Two neighbouring AA cells, one each way round, have to be joined in series at the end of a meter's plastic cell bay. Heights are from the bay's floor.
- The cells' axes are 15 mm apart and 7.15 mm high.
- One cell touches with its plus pip, which may stand out by only 1.0 mm. The other is pressed by a coil spring with a 4.4 mm bore, to be soldered on and centred here; it pushes with 8 N.
- The slot for the part is 0.45 mm deep and 28.1 mm wide at the floor, 0.76 mm deep and 28.5 mm wide at its open top, 14.8 mm up. Lips 1.2 mm thick cover 1 mm of each side edge.
- It is pushed in from the top and must stay without screws or glue.
- Current is 0.2 A at most.
- Each meter has two: 40,000 a year.

Soldering, conduction and 40,000 pieces a year point to brass strip, stamped in a progressive die and nickel plated against corrosion. At 0.4 mm thick it slides into the slot, which narrows to 0.45 mm at the floor.

The plate is 28 mm wide and 12 mm high. A barb on each edge stands out 0.35 mm, about 6.5 mm up, and bites some 0.2 mm into the plastic. Only these two barbs hold it.

Two dimples, 15 mm apart, serve both jobs, so the same part fits both ends of the bay. They are 1 mm high: a 1.0 mm pip reaches one, while its tip stays about 0.35 mm behind the lips when the plate is pressed against the slot's back. Their base is 4.4 mm across, which centres the spring for soldering. The 1.5 mm hole in the middle takes the die's pilot.

The part in OpenSCAD (millimetres):

```openscad
// Bridge contact. Each dimple meets a cell's pip or centres a spring.

$fn = 96;

CELL_D = 14.3;
CELL_PITCH = 15;
CONTACT_W = 13;
CONTACT_H = 12;
CONTACT_T = 0.4;
BARB = 0.35;
TAIL = [3.4, 1.6];
TAIL_HOLE = 1.5;
DIMPLE_D = 2.4;
DIMPLE_H = 1;
DIMPLES = [
    [[0, CELL_D / 2]],
    [for (s = [-1, 1]) [s * CELL_PITCH / 2, CELL_D / 2]]
];  // on a contact for one cell, or two
eps = 0.01;

// Rounds every corner of a profile, outer ones first.
module rounded(r) {
    offset(r = -r) offset(delta = r)
        offset(r = r) offset(delta = -r)
            children();
}

// For two cells a bridge, for one an end contact with a solder tail. It stands on the
// bay's floor at y = 0, and a barb on each edge bites into its slot.
module contact_blank(cells) {
    w = (CONTACT_W + (cells - 1) * CELL_PITCH) / 2;
    t = TAIL[0] / 2;
    end = cells == 1;
    edge = concat(
        end ? [[t, -TAIL[1]], [t, 0]] : [],
        [
            [w, 0],
            [w, CONTACT_H / 3],
            [w + BARB, CONTACT_H / 2],
            [w + BARB, CONTACT_H / 2 + 1],
            [w, CONTACT_H / 2 + 1.3],
            [w, CONTACT_H]
        ]
    );

    linear_extrude(CONTACT_T)
        difference() {
            rounded(CONTACT_T)
                polygon(concat(edge, [for (i = [len(edge) - 1 : -1 : 0]) [-edge[i][0], edge[i][1]]]));
            translate([0, end ? t - TAIL[1] : CONTACT_H / 2])  // takes the wire, and the die's pilot
                circle(d = TAIL_HOLE);
        }
}

// The cones run on below z = 0 by eps, at the same slope.
module dimples(cells) {
    for (p = DIMPLES[cells - 1])
        translate([p[0], p[1], -eps])
            cylinder(r1 = DIMPLE_D / 2 + DIMPLE_H + eps, r2 = DIMPLE_D / 2, h = DIMPLE_H + eps);
}

cells = 2;

difference() {
    union() {
        contact_blank(cells);
        translate([0, 0, CONTACT_T]) dimples(cells);
    }
    dimples(cells);
}
```
